A short circuit must trip our breaker at once. In each pole a steel U round the conductor then pulls this rocking plate, whose top strikes the trip bar. 600,000 a year.

Datum: the rocking line and the pole's middle.

- The U's legs are 2 mm thick, 15 mm apart inside. The plate rocks in open notches in them, 1.6 mm wide at the floor and 2.2 mm deep, with 2.6 mm of steel underneath. It must lift in over their edge.
- Pole faces: 8.5 to 15.5 mm below, 14 mm² each.
- Trip bar paddle: 11 mm wide, 19.5 to 21.8 mm above. It is struck after 5.6° of the 10° swing.
- Plastic ledges, from 6.3 mm outward, hold the plate down 21.3 mm above.
- A 7 mm wide bimetal with a screw at 21 mm above must move through the plate's plane.
- Return spring: 2 mm bore, 5.1 mm to one side, 9.5 mm below, about 3 N at rest.

Side room is 9.8 mm each way, 7.8 mm from 12.5 mm above upward.

The plate has to carry magnetic flux, rock freely and reach past the bimetal. Soft steel DC01 magnetises easily and loses it again. One flat blank does the job, stamped from 1.5 mm strip and zinc plated.

Below the rocking line it is 19 mm wide, to cover both pole faces. Its 10.3 mm of height there gives 15 mm² of steel across, a little more than the 14 mm² of a pole, so the plate does not throttle the flux.

Shoulders on each side rest on the notch floors. The recess under them is 5.2 mm high. With 2.6 mm taken by the yoke, 2.6 mm remains, enough to lift the plate over the 2.2 mm notch edge at assembly.

Above, it narrows to 14.6 mm for the tighter room. A fork 8 mm wide and 8 mm deep lets the bimetal and its screw through, while the two tines strike the paddle and pass under the ledges.

A half-sheared peg, 1.7 mm in diameter, centres the spring without an extra part.

The model, in FreeCAD:

```python
"""Armature."""

import math

import FreeCAD as App
import Part
from FreeCAD import Vector

ROCKER = Vector(-37.2, 26, 0)
HEATER_W = 7
MAGNET_T = 2
MAGNET_X = 7.5
MAGNET_Z = (10.5, 21)
ARMATURE_T, ARMATURE_TOP, FORK_W, FORK_L, RETURN = 1.5, 47, HEATER_W + 1, 8, Vector(5.1, 16.5, 0)
PEG_D, PEG_H = 1.7, 0.8


def outline(corners, y):
    """A polygon in the XZ plane at the given y; a third number rounds that corner."""
    points = [Vector(c[0], y, c[1]) for c in corners]
    edges = []
    last = points[-1]
    starts, ends, arcs = [], [], []
    for i, (point, corner) in enumerate(zip(points, corners)):
        start = end = point
        arc = None
        if len(corner) > 2:
            radius = corner[2]
            u = (points[i - 1] - point).normalize()
            v = (points[(i + 1) % len(points)] - point).normalize()
            half = u.getAngle(v) / 2
            start = point + u * (radius / math.tan(half))
            end = point + v * (radius / math.tan(half))
            middle = point + (u + v).normalize() * (radius / math.sin(half) - radius)
            arc = Part.Arc(start, middle, end).toShape()
        starts.append(start)
        ends.append(end)
        arcs.append(arc)
    for i, arc in enumerate(arcs):
        edges.append(Part.LineSegment(ends[i - 1], starts[i]).toShape())
        if arc:
            edges.append(arc)
    return Part.Face(Part.Wire(edges))


def both_sides(half, y):
    """An outline that is symmetric about its second axis."""
    return outline(half + [(-c[0], *c[1:]) for c in reversed(half)], y)


x, low, top = MAGNET_X + MAGNET_T, MAGNET_Z[0] - ROCKER.y, ARMATURE_TOP - ROCKER.y
neck, back = MAGNET_X - 0.2, ARMATURE_T / 2
peg_x, peg_z = RETURN.x, RETURN.y - ROCKER.y
blank = both_sides([(x, low, 0.8), (x, -5.2, 0.6), (neck, -5.2, 0.4), (neck, 0), (x, 0), (x, 8, 1), (neck, 11, 1),
                    (neck, top, 0.5), (FORK_W / 2, top, 0.5), (FORK_W / 2, top - FORK_L, 1)], back)
armature = blank.extrude(Vector(0, -ARMATURE_T, 0))

# half-sheared peg for the spring
peg = Part.makeCylinder(PEG_D / 2, PEG_H, Vector(peg_x, -back, peg_z), Vector(0, -1, 0))
hole = Part.makeCylinder(PEG_D / 2, PEG_H, Vector(peg_x, back, peg_z), Vector(0, -1, 0))
armature = armature.fuse(peg).cut(hole).removeSplitter()

result = armature
Part.show(result)
```
